Leads the exhaust of a small petrol engine out of a carrier's hull.

- Datum: centre of the silencer's outlet face; y outward, z up. A 1 mm gasket lies on that face, then a flange that the pipe joins.
- Hull wall and cover from y 130 to 136, with an opening 84 wide and 44 high centred on z 0.
- Outside, a splash tab reaches to y 260, its top at z -91. The track's top is at z -108.
- A drop-down wall turns about y 330, z 15; its lower corners sweep a circle of 73 mm radius.
- The gas must leave beyond the splash tab, but the pipe may not pass y 350.
- Engine and pipe shake together on rubber mounts.
- Hot gas inside, rain and mud outside. 100 a year.

The pipe must leave level through the opening, then get below the swinging wall before reaching it. That calls for a step down.

I bend it from one 22 x 1.2 mm tube in stainless 304, which bears heat and wet without a coating that would burn off. Two 45 degree bends in one plane drop it by 76 mm. Right angles would do the same in less length, but they need a tighter radius and choke the flow more.

The first bend starts at y 134, so the tube is straight in the opening but for the last 2 mm, where it drops by less than 0.1 mm. The second ends at y 252, and the wall's circle begins at 257. From there the pipe runs level at z -76: 7 mm under the wall's sweep and 4 mm over the splash tab. That last gap is small for an engine on rubber, and I'd watch it on the first machine. The end at y 345 blows clear of the tab.

Both bends have a 50 mm radius, so one tool makes them, with over 60 mm straight between them for the clamp.

CAD program (CadQuery, mm):

```python
"""Exhaust pipe. It starts on the gasket's outer face, so y = 0 here is y 1 in the brief."""

import math

import cadquery as cq

OUTLET = (0, 150, 262)
PIPE_D = 22
PIPE_WALL = 1.2
PIPE_R = 50
PIPE_JOG, PIPE_DROP, PIPE_END = 305, 76, 495  # y of the first corner, step down at 45 degrees, y of the end; both y, like OUTLET's, are from the carrier's centre plane
PIPE_GASKET_T = 1
PIPE_LEGS = (PIPE_JOG - OUTLET[1] - PIPE_GASKET_T, PIPE_END - PIPE_JOG - PIPE_DROP)

level, end = PIPE_LEGS

setback = PIPE_R * math.tan(math.radians(22.5))  # from a corner to where its bend starts
diagonal = setback * math.sqrt(0.5)  # the same along the 45 degree leg, in y and in z

path = (
    cq.Workplane("YZ")
    .moveTo(0, 0)
    .lineTo(level - setback, 0)
    .tangentArcPoint((level + diagonal, -diagonal), relative=False)
    .lineTo(level + PIPE_DROP - diagonal, -PIPE_DROP + diagonal)
    .tangentArcPoint((level + PIPE_DROP + setback, -PIPE_DROP), relative=False)
    .lineTo(level + PIPE_DROP + end, -PIPE_DROP)
)

result = (
    cq.Workplane("XZ")
    .circle(PIPE_D / 2)
    .circle(PIPE_D / 2 - PIPE_WALL)
    .sweep(path)
)
```
